Safety scanners at the two rear corners of a driverless truck look for people's legs. Each needs a carrier on the truck's slanted corner face. Need: 300 a year.

Datum: x outward from that face, y along it from its middle, z up from the floor.

- The scanner is 50 x 50 mm and weighs 250 g. It hangs from its top at z = 230, axis at x = 58, by two M4 threads at y = ±16. Its window, 46 mm across, spans z = 132 to 172.
- A sheet hood is laid on top and shares those two screws.
- The corner face is 12 mm steel, about 168 mm wide, with M6 threads at z = 145 and 175 and a 14 mm cable hole at z = 205, all at y = 0.
- The bumper's top is at z = 88.
- The window needs protection from knocks from below and a free view outward.

The scanner has to hang, look out under its own body and be guarded from below. A single C-shaped strip does that: roof, back and shelf from one piece of 3 mm DC01, laser-cut, bent and painted.

The roof's underside is at z = 230 and reaches 86 mm out, past the scanner's body at 83. The back is flat on the corner, with two 6.6 mm screw holes and the 14 mm cable hole in line with those of the truck.

The shelf's top is at z = 121, 11 mm under the window, and its edge is at x = 97, beyond the window at 81. A 12 mm lip turned down stiffens that edge and ends 18 mm above the bumper. The shelf is whole. With an opening of 52 x 54 mm right under the 46 mm window, its rim would stop only what is too big for the opening, and anything slimmer could strike the window from straight below. The scanner doesn't need one: 98 mm high with its window, it slides in from outside through the 109 mm between shelf and roof.

At 74 mm wide, the back hides about 34° to each side of straight back. The corner face hides 55° anyway, so the bracket costs no view.

The model, in CadQuery:

```python
"""Lidar bracket."""

import cadquery as cq

SIDES = (-1, 1)  # right, left
CLEAR = {3: 3.4, 4: 4.5, 5: 5.5, 6: 6.6, 8: 9, 10: 11, 12: 13.5, 16: 17.5, 20: 22}
LIDAR_OUT, LIDAR_ROOF, LIDAR_FOOT, LIDAR_T, LIDAR_SCREW_Z, LIDAR_WAY_Z = 58, 233, 118, 3, (145, 175), 205

# Bend corners in x, z
inner = [(LIDAR_T, LIDAR_ROOF - LIDAR_T), (LIDAR_T, LIDAR_FOOT + LIDAR_T), (94, LIDAR_FOOT)]
outer = [(0, LIDAR_ROOF), (0, LIDAR_FOOT), (94 + LIDAR_T, LIDAR_FOOT + LIDAR_T)]


def bends(corners):
    """Picks the edges across the sheet that stand on the given corners."""
    return lambda e: (round(e.Center().x, 3), round(e.Center().z, 3)) in corners


# The bent sheet
part = (
    cq.Workplane("XZ")
    .polyline([
        (86, LIDAR_ROOF),
        outer[0],
        outer[1],
        inner[2],
        (94, LIDAR_FOOT - 12),
        (94 + LIDAR_T, LIDAR_FOOT - 12),
        outer[2],
        inner[1],
        inner[0],
        (86, LIDAR_ROOF - LIDAR_T),
    ])
    .close()
    .extrude(37, both=True)
)
part = part.edges("|Y").filter(bends(inner)).fillet(3)
part = part.edges("|Y").filter(bends(outer)).fillet(3 + LIDAR_T)

# Screw holes and cable way in the upright wall
screws = (
    cq.Workplane("YZ")
    .pushPoints([(0, z) for z in LIDAR_SCREW_Z])
    .circle(CLEAR[6] / 2)
    .extrude(LIDAR_T)
)
way = cq.Workplane("YZ").center(0, LIDAR_WAY_Z).circle(14 / 2).extrude(LIDAR_T)

# Lidar screw holes in the roof
roof_holes = (
    cq.Workplane("XY", origin=(0, 0, LIDAR_ROOF))
    .pushPoints([(LIDAR_OUT, s * 16) for s in SIDES])
    .circle(CLEAR[4] / 2)
    .extrude(-LIDAR_T)
)

result = part.cut(screws).cut(way).cut(roof_holes)
```
